- When a funnel's screw cap is undone, this part passes its lift to the glass stopper, so that a stuck cone comes free.
- Datum: the cap's top face, flat out to about 28 mm in diameter, with a 24.5 mm hole.
- Stopper: a 20 mm neck rises through the hole. Its 25 mm flange has its underside 5.5 mm above the datum with the cap tight.
- The cap must rise 2 to 3 mm before the lift begins.
- It goes on and off by hand from the side, with the stopper in place, and must not fall off when the funnel is inverted.
- Lift: about 50 N.
- Traces of solvent, 0 to 100 °C; autoclaved loose.
- 3,000 a year.

The flange overlaps the cap's hole by only 0.25 mm a side, so the lift needs a bridge between them. A flat split ring does this: 20.3 mm bore, 30.5 mm outside, resting on the cap and reaching under the flange. At 3 mm thick it leaves 2.5 mm of free rise.

The gap is 18.4 mm wide, 1.6 mm less than the neck, so the ring springs on from the side and holds when inverted. Rounded corners of 1.2 mm lead the neck in. PP bends this far without cracking and withstands the autoclave. The ring is moulded flat, with 1 degree of draft.

The 50 N spreads over roughly 47 mm² under the flange, about 1 MPa. The price of the side entry is that the ring grips only some 230 degrees of the neck, so it lifts a little off centre. Its rim stands out nearly 3 mm beyond the flange, for a finger to push it off.

CAD program (build123d, mm):

```python
"""Loosening ring."""

from build123d import *

STOPPER_NECK_D = 20
RING_D, RING_T = 30.5, 3
RING_HOLE, RING_GAP = STOPPER_NECK_D + 0.3, STOPPER_NECK_D - 1.6  # clips over the stopper's neck
DRAFT = 1

with BuildPart() as ring:
    with BuildSketch() as outline:
        Circle(RING_D / 2)
        Circle(RING_HOLE / 2, mode=Mode.SUBTRACT)
        Rectangle(RING_GAP, RING_D, align=(Align.CENTER, Align.MIN), mode=Mode.SUBTRACT)  # gap at the back
        fillet(outline.vertices().group_by(Axis.Y)[-1], 1.2)  # lead-ins
    extrude(amount=RING_T, taper=DRAFT)
    fillet(ring.faces().sort_by(Axis.Z)[-1].edges(), 0.5)

result = ring.part
```
